This is one long side of a mirror's frame, 936 mm high over all, which tilts on an axis 9 mm in front of its back. Measure in from the outer edge, forward from the back, and up from mid-height.

- Ends: mitred at 45 degrees to rails of the same section. A triangular key, 3 mm thick with 30 mm legs, crosses each corner, its middle 12 mm forward.
- Pane: 3 mm thick, its edge 20.5 mm in; at least 5 mm of lap in front. Its middle should lie within 1 mm of the axis, fore and aft, for balance.
- Backboard: 4 mm thick, edge 5.5 mm in, but notched to 19.5 mm in for 61 mm round the pivot bracket, with 2 mm of squeezed foam between it and the pane. Six 3 mm screws, 11.5 mm in, pitch 168 mm, centred.
- Pivot bracket: lies on the back, 40 mm high, reaching 16 mm in, centred 20 mm up. Two 3 mm screws, 9.5 mm in, 28 mm apart, enter 18 mm and carry 210 N.
- 200 a year; dark polished look.

The section is cherry, 26 mm wide and 23 mm thick. A rebate 7 mm wide and 11 mm deep puts the pane between 8 and 11 mm from the back, so its middle is 0.5 mm from the axis. It laps the lip by 5.5 mm, and the lip is 12 mm thick.

The backboard needs a recess 6 mm deep: 11 less 3 for the pane and 2 for the foam. The recess leaves a 5 mm rim outside, and stops for 60 mm at the pivot. That pad keeps the full thickness under the bracket.

All pilot holes are 2.1 mm across and end 19 mm from the back, 4 mm short of the front face. At 210 N, a single bracket screw bears on the wood with 210 / (3 × 18) = 4 MPa on average.

The front's outer edge is rounded to a 10 mm radius, dropping 6 mm. The stile is mitred on the saw, then routed in two set-ups: moulding first, then rebate, recess, 3.1 mm key slots and pilots.

The model, in OpenSCAD:

```openscad
// Right stile, lying on its back: x runs up from mid-height, y in from the outer edge, z forward from the back.

$fn = 96;

HEIGHT = 1125;
PIVOT_Z = 677;
FRAME_L = 936;
FRAME_W = 240;
FACE = 26;
FRAME_T = 23;
FRAME_EDGE_R = 1;
THUMBNAIL_R = 10;  // the rounded outer edge of the front
THUMBNAIL_DROP = 6;
THUMBNAIL_W = sqrt(THUMBNAIL_R^2 - (THUMBNAIL_R - THUMBNAIL_DROP)^2);
REBATE_W = 7;
REBATE_D = 11;  // this depth balances the glazed frame on the pivot axis
LAND = FACE - REBATE_W;
RIM = 5;  // stands round the backboard's recess
PAD_L = 60;  // the back keeps its full height under each bracket
PAD_R = 6.5;
KEY_LEG = 30;
KEY_SLOT = 3.1;
KEY_DEPTH = 12;
PIVOT_RISE = PIVOT_Z - (HEIGHT - FRAME_L / 2);  // above the frame's middle
GLASS_T = 3;
TAPE_T = 3;
SQUEEZE = 1;
RECESS_D = REBATE_D - GLASS_T - (TAPE_T - SQUEEZE);
PILOT_D = 2.1;
PILOT_DEPTH = 19;
BOARD_SCREW_IN = 11.5;
STILE_ROW = [6, 168];
SCREW_SPAN = 28;
BRACKET_SCREW_IN = LAND / 2;
eps = 0.01;

function row(count, pitch) =
    [for (k = [0 : count - 1]) [pitch * (k - (count - 1) / 2), BOARD_SCREW_IN]];

function bracket_screws(pivot_x) =
    [for (way = [1, -1]) [pivot_x + way * SCREW_SPAN / 2, BRACKET_SCREW_IN]];

// Points on an arc about c, from angle a to angle b
function arc(c, r, a, b) =
    let (n = ceil($fn * abs(b - a) / 360))
    [for (k = [0 : n]) let (t = a + (b - a) * k / n) c + r * [cos(t), sin(t)]];

length = FRAME_L;
pilots = concat(row(STILE_ROW[0], STILE_ROW[1]), bracket_screws(PIVOT_RISE));

// The backboard's recess in the frame, with the pad under this stile's bracket.
module back_recess() {
    end = FRAME_L / 2 - RIM;
    pad_from = PIVOT_RISE - PAD_L / 2;
    pad_to = PIVOT_RISE + PAD_L / 2;

    translate([0, 0, -eps])
        linear_extrude(RECESS_D + eps)
            polygon(concat(
                [[-end, RIM]],
                arc([pad_from - PAD_R, RIM + PAD_R], PAD_R, -90, 0),
                arc([pad_from + PAD_R, LAND - PAD_R], PAD_R, 180, 90),
                arc([pad_to - PAD_R, LAND - PAD_R], PAD_R, 90, 0),
                arc([pad_to + PAD_R, RIM + PAD_R], PAD_R, 180, 270),
                [[end, RIM], [end, FRAME_W - RIM], [-end, FRAME_W - RIM]]
            ));
}

// Runs past both ends, for the mitres to trim
module member() {
    rotate([90, 0, 90])
        linear_extrude(length + 2, center = true)
            polygon(concat(
                arc([FRAME_EDGE_R, FRAME_EDGE_R], FRAME_EDGE_R, 180, 270),
                [[LAND, 0], [LAND, REBATE_D], [FACE, REBATE_D]],
                arc([FACE - FRAME_EDGE_R, FRAME_T - FRAME_EDGE_R], FRAME_EDGE_R, 0, 90),
                arc([THUMBNAIL_W, FRAME_T - THUMBNAIL_R], THUMBNAIL_R,
                    90, 180 - asin((THUMBNAIL_R - THUMBNAIL_DROP) / THUMBNAIL_R))
            ));
}

// 45 degree mitres at both ends
module mitres() {
    translate([0, 0, -1])
        linear_extrude(FRAME_T + 2)
            polygon([[-length / 2 - 1, -1], [length / 2 + 1, -1], [0, length / 2]]);
}

module key_slots() {
    for (x = [-length / 2, length / 2])
        translate([x, 0, KEY_DEPTH])
            cylinder(r = KEY_LEG, h = KEY_SLOT, center = true, $fn = 4);
}

module pilot_holes() {
    for (p = pilots)
        translate([p[0], p[1], -eps])
            cylinder(d = PILOT_D, h = PILOT_DEPTH + eps);
}

difference() {
    intersection() {
        member();
        mitres();
    }
    back_recess();
    key_slots();
    pilot_holes();
}
```
